- Body of a small hollow joint drive, used in a robot's wrists and to tilt its cameras. It holds reducer, motor, rear bearing and driver board in line.
- From the output face, z = 0:
  - reducer case: 30 across, z = 1.5 to 19, with three radial M3 threads at z = 14, 120 degrees apart
  - motor stator: 25 across, stack from 22.5 to 32.5, windings to 35
  - rear rotor bearing: 12 across, 36.5 to 40
  - driver board: 30 across, on z = 43, with two M2 screws on a 24 mm circle
- The motor's leads, 1.1 mm thick as a bundle, go from the windings to the board.
- The drive plugs into a 31 mm socket whose mouth is at z = 21.5. Up to four radial M3 screws hold it there, at z = 38.
- In front of the socket, 36.5 mm of diameter is free.
- Torque: 13.6 N m. 14 a year.

Reducer, stator and bearing must share one axis, so I turn their seats in one piece of 7075. Reducer and stator go in from the front, the bearing from the tail.

The front is 36 mm across and leaves a 3 mm wall round the reducer, enough to sink the M3 heads. At z = 21.5 the outside steps down to 30.95. That shoulder stops the drive in its socket. The stator is glued in a 25.05 mm bore against a step at 32.5.

The socket's screws lie beside the bearing, where the metal is 9.5 mm thick; over the motor it is only 3. Their threads can be blind, 4 mm deep, and break into nothing. With three screws at a radius of 15.5, 13.6 N m puts 292 N on each.

The board's M2 threads sit at 45 degrees, between those screws. A 2.1 mm hole beside the bearing takes the leads straight from the windings to the board.

The part in build123d (millimetres):

```python
"""Wrist drive housing."""

import math
from dataclasses import dataclass
from build123d import *

SLIP = 0.05
SEAT = 0.01
FINE = 0.75
RELIEF = 1.5
MAGNET_GAP = 0.4
BUSH_WALL = 0.8
LOOM_ROOM = 7


class WRIST:
    """The wrist drive. z runs from the output face to the tail."""
    name, od, tail, hub, ring = "Wrist", 36, 31, 24, 37
    # The drag seal takes 0.026 N m of the motor's torque. Through 304 to 1 at 70 %, 8 N m ask 0.063 of its 0.075, and 2.5 A at 0.037 N m an ampere give 14.2.
    bolts, radial, ratio, rating = (17, 4, 3), (4, 3, 38), 304, (8, 13.6, 120)
    reducer, motor, ball, ball_ring, flat, sleeve, magnet_ring = (30, 1.5, 19), (25, 10, 2.5, 15, 11), (8, 12, 3.5), 9.4, 3.6, 4.5, (9, 2)
    step, stack0, stack1, shield, rear_ball, floor, board, centre = 21.5, 22.5, 32.5, 35.5, 36.5, 40, 43, 21.5
    magnet, room = board - MAGNET_GAP - magnet_ring[1], board + LOOM_ROOM
    back = room + 1.5
    board_d, board_bore, board_pcd, board_hole = 30, sleeve + 2 * BUSH_WALL, 24, 2.2
    foot, foot_t = 27, 4


CUT = Mode.SUBTRACT
PITCH = {2: 0.4, 2.5: 0.45, 3: 0.5, 4: 0.7, 5: 0.8, 6: 1, 8: 1.25, 10: 1.5}
CLEARANCE = {2: 2.4, 2.5: 2.9, 3: 3.4, 4: 4.5, 5: 5.5, 6: 6.6, 8: 9, 10: 11}


def polar(r, angle):
    return r * math.cos(math.radians(angle)), r * math.sin(math.radians(angle))


def bolt_circle(pcd, count, start=0, on=Pos()):
    return [on * Pos(*polar(pcd / 2, start + k * 360 / count)) for k in range(count)]


def round_about(d, z, angles, on=Pos()):
    """Places on a cylinder, facing outward."""
    return [on * Rot(0, 0, a) * Pos(d / 2, 0, z) * Rot(0, 90, 0) for a in angles]


@dataclass
class Holes:
    """Like holes; each runs along -z of its place."""
    places: list
    d: float
    depth: float
    tap: float = 0
    tap_depth: float = 0
    sink: float = 0
    counterbore: tuple = (0, 0)
    end: str = "through"  # or "point", "flat"
    ream: bool = False

    def seats(self):
        return [p * Pos(0, 0, -self.counterbore[1]) for p in self.places]


def tapped(places, m, depth, blind=False):
    return Holes(places, round(m - PITCH[m], 2), depth + blind * 2 * PITCH[m], m, depth, end="point" if blind else "through")


def clear(places, m, depth, **more):
    return Holes(places, CLEARANCE[m], depth, **more)


def countersunk(places, m, depth):
    return clear(places, m, depth, sink=round(2.24 * m, 2))


def drill(holes):
    for h in holes:
        r, (wide, sunk) = h.d / 2, h.counterbore
        mouth = ([(h.sink / 2 + 0.2, 0.2), (r, r - h.sink / 2)] if h.sink else [(wide / 2, 0), (wide / 2, -sunk), (r, -sunk)] if wide
                 else [(h.tap / 2, 0), (h.tap / 2, -h.tap_depth), (r, -h.tap_depth)] if h.tap else [(r, 0)])
        wall = mouth[:-1] if h.tap_depth == h.depth else [*mouth, (r, -h.depth)]
        section = Plane.XZ * outline((0, wall[0][1]), *wall, (0, -h.depth - (h.end == "point") * r / math.tan(math.radians(59))))
        with Locations(*h.places):
            add(Solid.revolve(section, 360, Axis.Z), mode=CUT)


def outline(*corners):
    """A face through corners (u, v) or (u, v, radius)."""
    spots, ends = [Vector(*c[:2]) for c in corners], []
    for k, (corner, at) in enumerate(zip(corners, spots)):
        if len(corner) == 2:
            ends.append((at, None, at))
            continue
        a, b = (spots[k - 1] - at).normalized(), (spots[(k + 1) % len(spots)] - at).normalized()
        half = math.acos(a.dot(b)) / 2
        ends.append((at + a * corner[2] / math.tan(half), at + (a + b).normalized() * corner[2] * (1 / math.sin(half) - 1), at + b * corner[2] / math.tan(half)))
    return closed(ends)


def closed(arcs):
    edges = []
    for (start, middle, end), following in zip(arcs, arcs[1:] + arcs[:1]):
        if middle is not None:
            edges.append(Edge.make_three_point_arc(start, middle, end))
        if (following[0] - end).length > 1e-6:
            edges.append(Edge.make_line(end, following[0]))
    return Face(Wire(edges))


@dataclass
class Turned:
    """A round piece along z. From start, outside and inside list (diameter, z where it ends). Threads: (male, diameter, from the open end, to)."""
    start: float
    outside: list
    inside: list = ()
    threads: list = ()
    edge: float = 0.4  # lead-in chamfer
    pitch: float = FINE

    def side(self, steps, sign):
        """The corners (r, z) of the outside (sign 1) or the inside (-1), with their chamfers."""
        corners, z0 = [], self.start
        reliefs = [k for k in range(1, len(steps) - 1) if sign * steps[k][0] < min(sign * steps[k - 1][0], sign * steps[k + 1][0]) and steps[k][1] - steps[k - 1][1] <= RELIEF]
        for k, (d, z1) in enumerate(steps):
            r = d / 2
            c0, c1 = (0 if n in reliefs else min(self.edge, max(sign * (d - steps[n][0]) / 2, 0)) if 0 <= n < len(steps) else self.edge for n in (k - 1, k + 1))
            corners += ([(r - sign * c0, z0)] if c0 else []) + [(r, z0 + c0), (r, z1 - c1)] + ([(r - sign * c1, z1)] if c1 else [])
            z0 = z1
        return [p for p, q in zip(corners, [(-1, 0)] + corners) if math.dist(p, q) > 1e-6]

    def sketch(self):
        inner = self.side(self.inside, -1) or [(0, self.start), (0, self.outside[-1][1])]
        return Plane.XZ * outline(*self.side(self.outside, 1), *inner[::-1])


def tail_angles(d):
    return [90 + k * 360 / d.radial[0] for k in range(d.radial[0])]


def board_bolts(d, z):
    return bolt_circle(d.board_pcd, 2, 45, Pos(0, 0, z))


MOTOR_LEAD = 135
LEAD_HOLES = {"Arm": 3.5, "Shoulder": 3.5, "Waist": 4.5, "Wrist": 2.1}


def motor_lead(d):
    return polar(d.board_pcd / 2 - 1.3 * (d is WRIST), MOTOR_LEAD)


def lead_hole(d):
    """The way of the motor's sleeved leads to the driver board and through it; on top the phases are soldered, and the Hall sensors plugged in."""
    return Holes([Pos(*motor_lead(d), d.board)], LEAD_HOLES[d.name], d.board - d.shield)


WRIST_HOUSING = Turned(WRIST.reducer[1], [(WRIST.od, WRIST.step), (WRIST.tail - SLIP, WRIST.board)],
                       [(WRIST.reducer[0] + SLIP, WRIST.reducer[2]), (WRIST.motor[0] + SLIP, WRIST.stack1), (WRIST.motor[0] - 1.4, WRIST.shield),
                        (WRIST.ball[1] - 1.2, WRIST.rear_ball), (WRIST.ball[1] - SEAT, WRIST.floor), (17.6, WRIST.board)], edge=0.3)
REDUCER_SCREWS = (14, (90, 210, 330))  # z and angles of the screws that hold the reducer's case
WRIST_HOUSING_HOLES = [countersunk(round_about(WRIST.od, *REDUCER_SCREWS), 3, 3.5), tapped(round_about(WRIST.tail - SLIP, WRIST.radial[2], tail_angles(WRIST)), 3, 4, blind=True),
                       tapped(board_bolts(WRIST, WRIST.board), 2, 4.2, blind=True), lead_hole(WRIST)]
profile = WRIST_HOUSING
holes = WRIST_HOUSING_HOLES

with BuildPart() as piece:
    revolve(profile.sketch(), Axis.Z)
    drill(holes)

result = piece.part
```
